Inside each track frame of a 300 t seabed crawler, cross walls keep the long box square and carry the rollers' load from its floor to its sides. Please design the standard wall.

The sides' inner faces are 1,000 mm apart, and the floor and lid are 965 mm apart. Rollers are bolted under the floor. At worst the vehicle stands on four stones, and one of them pushes up with 655 kN in the middle of the floor, right under a wall.

The frame floods when the vehicle is lowered and drains when it is lifted, so water must be able to pass from cell to cell. Three walls go into each of two frames, six a year.

The box fixes the outline at 1,000 × 965 mm, which leaves the thickness and the way for the water.

I use 30 mm S355 plate, flame-cut and welded in. A stone's 655 kN goes half to each side, so each half of the wall carries 328 kN in shear. At the hole the height left is 965 − 202 = 763 mm, and 328 kN / (763 × 30) is 14 MPa. Strength isn't the limit. The thickness keeps a metre-wide panel stiff, and gives the corner welds something to hold.

One round hole of 202 mm, on the centre line and 620 mm above the floor, lets water through. A round hole has no corners to crack from, and up there it stays away from the floor, where the stone's load comes in. The price is drainage: alone, the hole would leave water about 520 mm deep in the cells after a lift. So both the wall's lower corners are cut away to a radius of 80 mm. Water then runs aft along the floor from cell to cell, and out through the final drive's box, which is open at its rear end. Beside the frame's sides 885 mm of height is left, which carries the 328 kN at 12 MPa.

The part in FreeCAD (millimetres):

```python
"""Track bulkhead. x runs across the frame from its centre line, and y up from the ground; the box's floor is at y = 710."""

import FreeCAD as App
import Part
from FreeCAD import Vector

GROUSER = 130
LINK_FOOT, LINK_RAIL = 75, 85  # from the pins to the shoe and to the rail face
IDLER_Z = 1330
ROLLER_R = 160
ROLLER_FOOT = 210
PIN_Z = GROUSER + LINK_FOOT
ROLLER_Z = PIN_Z + LINK_RAIL + ROLLER_R
FRAME_IN = 500
SOLE_T = 50
LID_Z = 1675
SOLE_Z = ROLLER_Z + ROLLER_FOOT
FRAME_LOW = SOLE_Z + SOLE_T
BULKHEAD_T = 30
ADJUSTER_TAIL = 200
DRAIN_R = 80  # cut from both lower corners, so that the cells drain along the floor


def plate(x0, x1, y0, y1, thick, holes=()):
    """A flat plate on z = 0, with round holes (x, y, d)."""
    part = Part.makeBox(x1 - x0, y1 - y0, thick, Vector(x0, y0, 0))
    for x, y, d in holes:
        part = part.cut(Part.makeCylinder(d / 2, thick + 2, Vector(x, y, -1)))
    return part


thick = BULKHEAD_T

drains = [(x, FRAME_LOW, 2 * DRAIN_R) for x in (-FRAME_IN, FRAME_IN)]
result = plate(-FRAME_IN, FRAME_IN, FRAME_LOW, LID_Z, thick, [(0, IDLER_Z, ADJUSTER_TAIL + 2), *drains])
Part.show(result)
```
